- Front half of a robot's display housing, with a screen and cover glass. 1,500 a year.
- Datum: the display's centre; z toward the viewer. Envelope: 580 × 408, 36 deep, plus a camera bump up to y = 215. The halves meet at z = 0.
- Frame: flat face at z = 1.52; M4 screws from behind at x = ±130, y = ±157.5.
- Screen: 496 × 292 × 11, 2.05 kg, picture 480 × 272. Its ears are at x = ±190, y = ±153, their front faces at z = 19.9.
- Glass: 518 × 346 × 3 with bowed sides, 1.3 kg, on 1.1 mm foam tape, its face at z = 36.
- Face camera: 8 mm barrel at (0, 157).
- Crossing the joint: 25 mm tubes at x = ±243 below, a 20 mm lens at the top, and a 40 × 14 cover in the right edge at y = −125.
- No visible screws. Visitors may push the glass with 90 N.

The housing sets the distances between glass, screen and frame, so I mould them all into one ABS part with a 3 mm wall and paint it.

A recess with a ledge at z = 31.9 takes tape and glass, which end flush at 36. There is 1 mm of play round the glass. The ledge's opening is 482 × 274, so it clears the picture by 1 mm on each side.

Behind the ledge, four bosses 9 mm long take thread-forming screws through the screen's ears. Four larger bosses run back to the frame's face and hold M4 inserts. They stand right behind the ledge, so a push on the glass goes through tape and ledge into the frame. Screws from behind leave the front clean.

A 10 mm hole serves the camera. Tubes, top lens and edge cover lie on the joint, so each gets a half-round or half-oval notch there. None of them needs a slide.

Straight walls would drag in the mould, so the recess, the ledge's opening and the camera hole widen toward the viewer, with 1° of draft. At the glass's face that adds 0.07 mm to the play. The bump's flat top stands 17 mm along the pull. It leans by 1° too, inside and out, and so falls 0.3 mm from y = 215 at the joint to its front edge.

The part in build123d (millimetres):

```python
"""Display front."""

from functools import cache
from math import cos, radians, sin, tan
from build123d import *

HEIGHT = 1450
WALL = 3
DRAFT = 1
FINE_DRAFT = 0.6  # on the insert bosses, all screw holes and the edge cover's notch
DECK = 3.04
BOSS, PILOT = {2.9: 6, 3: 9, 4: 11}, {2.9: 2.3, 3: 4.5, 4: 5.9}  # for thread-forming screws and for the inserts
HAND_REACH = 251
ARM_SWEEP = 14.5
TUBE_D = 25
TUBE_X = HAND_REACH * cos(radians(ARM_SWEEP))
DISPLAY_Z, DISPLAY_HALF, DISPLAY_T, DISPLAY_EDGE = 1235, (290, 204), 72, 22
DISPLAY_ARCS, DISPLAY_CORNER, BEZEL = (1800, 2600), 53, 31
GLASS_T = 3
PICTURE = (480, 272)
LCD_EARS, LCD_BOSS = [(x, y) for x in (-190, 190) for y in (-153, 153)], 9
DISPLAY_BOSSES, DISPLAY_WELLS = ([(x, k * y) for x in (-130, 130) for k in (-1, 1)] for y in (157.5, 183))  # in the front and the rear half
TAPE_T = 1.1
PORT, PORT_Y = (40, 14), -125  # the oval cover in the right edge
FACE_CAMERA_Y = 157
FACE_WINDOW_D = 10
MARKER_LENS_D = 20
BUMP = [(190, 62, 27), (203, 42, 24), (208, 28, 22), (212.5, 22.5, 20.5), (HEIGHT - DISPLAY_Z, 18, 17)]  # height, half width, half depth
SIDES = (1, -1)


def toward(point, way):
    """A plane at the point whose z runs the given way."""
    return Plane(origin=point, z_dir=way, x_dir=(0, 1, 0) if abs(way[0]) > 0.99 else Vector(1, 0, 0) - Vector(way).normalized() * Vector(way).normalized().X)


def peg(plane, d, length, start=0, draft=DRAFT):
    """A round that widens by its draft along the plane's z."""
    at = plane.offset(start)
    return Solid.make_cone(d / 2, d / 2 + length * tan(radians(draft)), length, at) if draft else Solid.make_cylinder(d / 2, length, at)


def tapered(outline, y, reach, grow=0, widens=1):
    """Prisms along y through a window's outline, which has its size at y. They widen toward the body's axis, or away from it if widens is -1."""
    way = widens * (1 if y > 0 else -1)
    faces = (Pos(0, y - way * reach) * outline(grow + reach * tan(radians(FINE_DRAFT)))).faces()
    return [Solid.extrude_taper(face if face.normal_at().Y * way > 0 else -face, (0, 2 * way * reach, 0), FINE_DRAFT) for face in faces]


def cushion(inset, z=0):
    """The display's outline: four bowed sides with round corners."""
    (a, b), (top, flank) = [v - inset for v in DISPLAY_HALF], DISPLAY_ARCS
    y = b - a * a / (2 * top)
    x = a - y * y / (2 * flank)
    with BuildSketch(Plane.XY.offset(z)) as outline:
        with BuildLine():
            for s in SIDES:
                ThreePointArc((s * x, -s * y), (s * a, 0), (s * x, s * y))
                ThreePointArc((s * x, s * y), (0, s * b), (-s * x, s * y))
        make_face()
        fillet(outline.vertices(), DISPLAY_CORNER - inset / 2)
    return outline.sketch


@cache
def display_body(inset=0, past=0):
    """Half of the housing: its edge is a quarter of an ellipse, and the camera's bump rises from its top."""
    wide, deep, start = DISPLAY_EDGE - inset, DISPLAY_T / 2 - inset, radians(4)
    turns = [start + (radians(84) - start) * k / 6 for k in range(7)]
    rise = lambda t: -past + (deep + past) * (sin(t) - sin(start)) / (sin(turns[-1]) - sin(start))
    with BuildPart() as bump:
        for y, a, b in BUMP:
            with BuildSketch(Plane.XZ.offset(inset - y).rotated((DRAFT, 0, 0))):  # leans, so that the flat top has draft
                Ellipse(a - inset, b - inset)
        loft()
        split(bisect_by=Plane.XY.offset(-past))
    with BuildPart() as body:
        loft([cushion(inset + wide * (cos(start) - cos(t)) / (cos(start) - cos(turns[-1])), rise(t)) for t in turns])
        add(bump.part)
    return body.part


LEDGE_Z = DISPLAY_T / 2 - GLASS_T - TAPE_T
BOSS_SEATS, DISPLAY_SEATS = ([Plane((x, y, DECK / 2)) for x, y in spots] for spots in (DISPLAY_BOSSES, DISPLAY_WELLS))
PORT_TURN = Rot(0, 0, 90)  # from the cover's own axes to the display's


def glass_recess(grow=0):
    """It has its size at the ledge and widens toward the viewer."""
    return Solid.make_loft([cushion(BEZEL - 1 - grow - rise * tan(radians(DRAFT)), LEDGE_Z - grow + rise).wire() for rise in (0, 10)], ruled=True)


def port_outline(grow=0):
    with BuildSketch(Plane.XZ) as port, Locations((PORT_Y, 0)):
        SlotOverall(*[v + 2 * grow for v in PORT])
    return port.sketch


def port_prisms(grow=0):
    return tapered(port_outline, 8 - DISPLAY_HALF[0], 7.5, grow)


def display_notches(side):
    """Half-round seats at the parting, for the two tubes, the marker camera and the oval cover."""
    port = PORT_TURN * port_prisms()[0]
    return [*[peg(toward((s * TUBE_X, -DISPLAY_HALF[1], 0), (0, 1, 0)), TUBE_D + 0.6, 45, draft=0) for s in SIDES],
            peg(toward((0, BUMP[2][0], 0), (0, 1, 0)), MARKER_LENS_D + 0.6, 20, draft=0), port if side < 0 else port.rotate(Axis.Y, 180)]


def display_half(side):
    with BuildPart() as shell:
        add(display_body())
        add(display_body(WALL, 1) - glass_recess(WALL), mode=Mode.SUBTRACT)
        add([peg(Plane((x, y, LEDGE_Z - WALL - LCD_BOSS)), BOSS[2.9], LCD_BOSS + 1) for x, y in LCD_EARS])
        add([peg(Plane((x, y, LEDGE_Z - WALL - LCD_BOSS)), PILOT[2.9], LCD_BOSS + 0.8, draft=-FINE_DRAFT) for x, y in LCD_EARS], mode=Mode.SUBTRACT)
        add([glass_recess(), *display_notches(side)], mode=Mode.SUBTRACT)
        with BuildSketch(Plane.XY.offset(LEDGE_Z - WALL - 1)):
            RectangleRounded(PICTURE[0] + 2, PICTURE[1] + 2, 2)
        extrude(amount=2 * WALL + 2, taper=-DRAFT, mode=Mode.SUBTRACT)
    return shell.part


@cache
def make_display_front():
    """Screwed to the frame from behind."""
    depth = LEDGE_Z - WALL - DECK / 2
    with BuildPart() as shell:
        add(display_half(-1))
        add([peg(seat, BOSS[4], depth + 1, draft=FINE_DRAFT) for seat in BOSS_SEATS])
        add([peg(seat, PILOT[4], depth - 0.2, draft=-FINE_DRAFT) for seat in BOSS_SEATS], mode=Mode.SUBTRACT)
        add(peg(Plane((0, FACE_CAMERA_Y, LEDGE_Z - WALL - 1)), FACE_WINDOW_D, 2 * WALL + 2), mode=Mode.SUBTRACT)
    return shell.part


result = make_display_front()
```
